At the end of a lamp's arm, this part joins a level tube to the lamp head above it and leads the wiring round the corner. Heights are from the tube's axis.

- Tube: steel, 10 mm outside, 7 mm bore with its mouth rounded 0.5 mm, joined rigidly from one side.
- Lamp head: a sheet cup rests on a face at +9.5 mm. Above the face come cup and bracket (2.1 mm), a toothed washer (0.6 mm), an M10 × 1 nut (5 mm), and from 8.5 mm a socket cap with an M10 × 1 thread, 6.8 mm long.
- Cup and cap must not turn on this part. The holes in cup and bracket are 10.3 mm across, with a flat 4.5 mm from the axis on the tube's side. The cap has an M3 set screw 11.5 mm above the face.
- The three leads, in a 4.3 mm sleeve, must be reachable from below for wiring. A pressed plug then closes the opening, its dome 2 mm high.
- The lower arm passes beneath; its top is at −14 mm.
- Load: 25 N downward. It is also the head's earth path.
- 30,000 a year.

Brass C360 suits a part that is mostly turning and threading, conducts the earth current and can be brazed to steel tube.

The body is 17 mm across and 19 mm long, centred on the tube. With the plug's dome it reaches 11.5 mm below the tube's axis, 2.5 mm clear of the lower arm. The tube sits in a 10.1 mm port against a flat seat 6.5 mm from the upright axis.

Above the body stands an M10 × 1 nipple, 15 mm long, which reaches 6.5 mm into the socket cap. A flat along it, 4.4 mm from the axis, keys the cup and gives the set screw a face to lock on, so neither cup nor cap can turn and twist the leads.

From below, a 12.2 mm chamber opens the corner to the assembler's tools. It stops at a 5.3 mm floor, which carries the nipple. The leads enter the nipple's 6 mm bore over a 2 mm radius, so the sleeve meets no edge as it turns upward.

The model, in OpenSCAD:

```openscad
// Post, drawn upside down: z = 0 is the face under the cup, 9.5 mm above the tube's axis, and z points down.

$fn = 96;

LAMP_THREAD = 10;
LEAD_IN = 0.7;
BARREL_D = 17;
BARREL_L = 19;
PORT_Z = 9.5;
PORT_D = 10.1;
SEAT_X = 6.5;
CHAMBER_D = 12.2;
WIREWAY = 6;
EDGE = 0.3;
RELIEF_D = 8;
POST_FLOOR = 5.3;
POST_BELL_R = 2;  // the leads turn into the nipple over a bell mouth
NIPPLE_L = 15;
FLAT_X = 4.4;
eps = 0.01;

// z out of the body's side
module port() {
    translate([0, 0, PORT_Z]) rotate([0, 90, 0]) children();
}

// The body: the face that bears the lamp head at z = 0, a chamber at the other end, and a seat for the tube.
module knuckle(chamber, seat, relief = RELIEF_D) {
    r = BARREL_D / 2;
    difference() {
        rotate_extrude()
            polygon([
                [0, 0], [r - EDGE, 0], [r, EDGE],
                [r, BARREL_L - EDGE], [r - EDGE, BARREL_L], [0, BARREL_L]
            ]);
        translate([0, 0, BARREL_L - chamber])
            cylinder(h = chamber + eps, d = CHAMBER_D);
        translate([0, 0, BARREL_L - EDGE])
            cylinder(h = EDGE + eps, r1 = CHAMBER_D / 2, r2 = CHAMBER_D / 2 + EDGE + eps);
        port() cylinder(h = BARREL_D, d = relief);
        port() translate([0, 0, seat]) cylinder(h = BARREL_D, d = PORT_D);
    }
}

// The rounded mouth of a wireway that enters at z = 0 and runs down.
module bell(radius) {
    mouth = WIREWAY / 2 + radius;
    rotate_extrude()
        difference() {
            translate([0, -radius]) square([mouth, radius + eps]);
            translate([mouth, -radius]) circle(r = radius);
        }
}

module nipple() {
    difference() {
        translate([0, 0, -NIPPLE_L]) {
            cylinder(h = LEAD_IN, r1 = LAMP_THREAD / 2 - LEAD_IN, r2 = LAMP_THREAD / 2);
            translate([0, 0, LEAD_IN])
                cylinder(h = NIPPLE_L - LEAD_IN + eps, d = LAMP_THREAD);
        }
        translate([FLAT_X, -LAMP_THREAD / 2, -NIPPLE_L - eps])
            cube([LAMP_THREAD, LAMP_THREAD, NIPPLE_L + 3 * eps]);
    }
}

module wireway() {
    translate([0, 0, -NIPPLE_L - eps])
        cylinder(h = NIPPLE_L + BARREL_L + 2 * eps, d = WIREWAY);
}

module post() {
    difference() {
        union() {
            knuckle(BARREL_L - POST_FLOOR, SEAT_X);
            nipple();
        }
        wireway();
        translate([0, 0, POST_FLOOR]) bell(POST_BELL_R);
    }
}

post();
```
